A small drone has four folding two-blade propellers, each driven directly by its motor. This part joins two blades to the motor, so that the propeller can be balanced and changed as one unit.

- Datum: the flat top of the motor, z = 0, on the shaft's axis. A pilot 7.9 mm across stands 2 mm above it.
- Two steel blade sleeves stand on that face, 14 mm either side of the axis. Each has a shoulder at z = 5.7 and above it a spigot 4.53 mm across and 2.9 mm long. An M3 screw passes down each sleeve into the motor.
- The blade roots are 11 mm wide and turn on the sleeves below z = 5.7. They must fold at least 95° each way and then meet a stop.
- Each blade pulls outward with 180 N at 4,800 rpm, at z = 3. Torque reaches 0.22 N m.
- Used outdoors, in light rain.
- 600 a year.

The two blade pulls oppose each other, so the shortest load path is a flat plate from sleeve to sleeve. I make it 3 mm thick and 10 mm wide at its ends. Across a sleeve hole, 5.5 x 3 = 16.5 mm² remains, and 180 N gives 11 MPa plus, 4.2 mm off the plate's middle, up to 180 x 4.2 / 8.25 = 92 MPa.

A 16 mm barrel reaches 5.7 mm down from the plate to the motor. It also serves as the blade stop: a root's 5.5 mm half width meets the 8 mm radius after 180° - asin(13.5/14) = 105°.

The 8 mm bore has 0.05 mm of play a side on the pilot and is closed by a rounded 2 mm cap. The sleeve holes are 4.5 mm, a 0.03 mm press, countersunk to start the spigots.

The oblong plate rules out plain turning, so the hub is milled from 6061-T6 and anodised against the weather.

CAD program (CadQuery, mm):

```python
"""Propeller hub. Here z = 0 is the plate's underside, 5.7 mm above the motor's flat top."""

import cadquery as cq


def pair(x, y):
    return [(-x, y), (x, y)]


BELL_PILOT = 8
BLADE_PIVOT = 14
EYE_R = 5.5
EYE_T = 3
WASHER_T = 0.5
BLADE_FLANGE, BLADE_SPIGOT = 1, 4.5  # flanged sleeves, pressed in the hub, make the propeller a unit that is balanced and changed whole
FRICTION_GAP = 1.2
HUB_GAP = BLADE_FLANGE + WASHER_T + EYE_T + FRICTION_GAP
HUB_D, HUB_PLATE, HUB_CAP, HUB_ROUND = 16, 3, 2, 2


def hub_plate():
    waist = cq.selectors.BoxSelector(
        (-HUB_D / 2 + 0.5, -HUB_D, -1), (HUB_D / 2 - 0.5, HUB_D, HUB_PLATE + 1)
    )
    eye_d = 2 * EYE_R - 1
    return (
        cq.Workplane("XY")
        .slot2D(2 * BLADE_PIVOT + eye_d, eye_d)
        .extrude(HUB_PLATE)
        .union(cq.Workplane("XY").circle(HUB_D / 2).extrude(HUB_PLATE))
        .edges("|Z")
        .edges(waist)
        .fillet(4)
        .faces("<Z")
        .workplane(origin=(0, 0, 0))
        .pushPoints(pair(BLADE_PIVOT, 0))
        .cskHole(BLADE_SPIGOT, BLADE_SPIGOT + 0.4, 90)
    )


hub = (
    cq.Workplane("XY", origin=(0, 0, -HUB_GAP))
    .circle(HUB_D / 2)
    .extrude(HUB_GAP + HUB_PLATE + HUB_CAP)
    .faces(">Z")
    .edges()
    .fillet(HUB_ROUND)
    .union(hub_plate())
    .cut(
        cq.Workplane("XY", origin=(0, 0, -HUB_GAP))
        .circle(BELL_PILOT / 2)
        .extrude(HUB_GAP + HUB_PLATE)
    )
)

result = hub
```
